A microscope's viewing head must turn to face a second person, lock there, and lift off for packing. This part holds it on the arm.
- Datum: the head's axis, z = 0 at the head's seat, about 0.8 mm above the arm's top, angles from the rear.
- Arm: round well, 74 mm wide, with its floor at z = -10. M3 threads in its floor at radius 31.5, at 90°, 210° and 330°. A notch in the right side, at 270°, admits a key at z = -5.
- Head: flat plate resting at z = 0. Below it a spigot flares from radius 16.75 at z = 0 to 21.95 at z = -9, then runs straight to -9.8.
- One fastener is loosened to turn the head and removed to lift it off; no other is touched.
- Load: someone lifts the microscope by its head, 55 N.
- 5,000 a year.

The spigot is wider at its foot, so whatever reaches in behind the flare holds it down. I use a plain ring with three radial M4 screws at z = -5, spaced 120° apart. Two are set once and one, at the notch, clamps. Their tips catch about 1.4 mm behind the flare and draw the head down on the ring.

To lift off with only the clamp out, the head must shift toward it until the flare clears the two set screws. They stand at 60° to that shift, so it takes 1.43 / cos 60° = 2.9 mm. The bore is therefore 50.5 mm, which gives the 43.9 mm spigot 3.3 mm to move.

Turned from aluminium and anodised, the ring is 73.9 mm across and 10 mm high, filling the well and standing about 0.8 mm above the arm. Its wall holds each M4 by at least 7 mm of thread. Three counterbores sink the M3 heads below the face on which the head turns.

CAD program (build123d, mm):

```python
"""Head seat."""

from collections import namedtuple
from math import cos, pi, radians, sin
from build123d import *

Bore = namedtuple("Bore", "at way d depth kind")
Turned = namedtuple("Turned", "outside inside threads knurl", defaults=((), (), None))
DOWN = (0, 0, -1)
CUT = Mode.SUBTRACT
RMS = 20.32
PITCH = {1.6: 0.35, 2: 0.4, 2.5: 0.45, 3: 0.5, 4: 0.7, 5: 0.8, RMS: 0.706, 28: 1}
SEAT_H = 10
SEAT_R = 37
SEAT_SCREW_R = 31.5
CLAMP_Z = -5
SEAT = Turned([(73.3, -SEAT_H), (73.9, -9.7), (73.9, -0.3), (73.3, 0)], [(50.5, -SEAT_H), (50.5, -0.5), (51.5, 0)])


def polar(r, angle):
    return r * cos(radians(angle)), r * sin(radians(angle))


def inward(r, angle, z, d, depth, kind):
    return Bore((*polar(r, angle), z), (*polar(-1, angle), 0), d, depth, kind)


SEAT_ANGLES = (90, 210, 330)
SEAT_SCREWS = [polar(SEAT_SCREW_R, a) for a in SEAT_ANGLES]
SEAT_CLAMPS = (270, 30, 150)
SEAT_HOLES = [*(Bore((*p, 0), DOWN, *size) for p in SEAT_SCREWS for size in ((3.4, SEAT_H, "through"), (6, 4, "flat"))), *(inward(SEAT_R, a, CLAMP_Z, 4, 13, "tap") for a in SEAT_CLAMPS)]


def outline(points):
    """A face from corners (x, y), arcs (x, y on the way, x, y at the end) and tangent arcs (any label, x, y)."""
    edges = []
    for a, b in zip(points, [*points[1:], points[0]]):
        if len(b) == 4:
            edges.append(Edge.make_three_point_arc(a[-2:], b[:2], b[2:]))
        elif len(b) == 3:
            edges.append(Edge.make_tangent_arc(a[-2:], edges[-1] % 1, b[1:]))
        elif a[-2:] != b:
            edges.append(Edge.make_line(a[-2:], b))
    face = Face(Wire(edges))
    return face if face.normal_at().Z > 0 else -face


def spun(points):
    """A solid about z from an outline of (radius, z)."""
    with BuildPart() as part:
        revolve(Plane.XZ * outline(points), Axis.Z)
    return part.part


def drill_size(hole):
    if hole.kind.startswith("tap"):
        return round((hole.d - PITCH[hole.d]) * 20) / 20
    return round(hole.d - 0.2, 1) if hole.kind.startswith("ream") else hole.d


def drill_depth(hole):
    return hole.depth + (3 * PITCH[hole.d] if hole.kind == "tap blind" else 0)


def bored(holes):
    cutters = []
    for hole in holes:
        r, core, deep = hole.d / 2, drill_size(hole) / 2, drill_depth(hole)
        wall = [] if hole.kind == "sink" else [(r, hole.depth)]
        floor = [(core, hole.depth), (core, deep), (0, deep + 0.6 * core)] if hole.kind.endswith("blind") else [(0, hole.depth)]
        cutters.append(Plane(hole.at, z_dir=hole.way) * spun([(0, 0), (r, 0), *wall, *floor]))
    return cutters


shape = SEAT
holes = SEAT_HOLES

inside = shape.inside or [(0, shape.outside[0][1]), (0, shape.outside[-1][1])]
points = [(d / 2, *rest) for d, *rest in (*shape.outside, *inside[::-1], shape.outside[0])]
with BuildPart() as part:
    with BuildSketch(Plane.XZ):
        with BuildLine():
            for a, b in zip(points, points[1:]):
                RadiusArc(a[:2], b[:2], -b[2]) if len(b) == 3 else Line(a[:2], b)
        make_face()
    revolve(axis=Axis.Z)
    if shape.knurl:
        d, z0, z1 = shape.knurl
        with BuildSketch(Plane.XY.offset(z0 - 0.3)):
            with PolarLocations(d / 2, min(round(pi * d), 120)):
                RegularPolygon(0.3, 4)
        extrude(amount=z1 - z0 + 0.6, mode=CUT)
    if holes:
        add(bored(holes), mode=CUT)

result = part.part
```
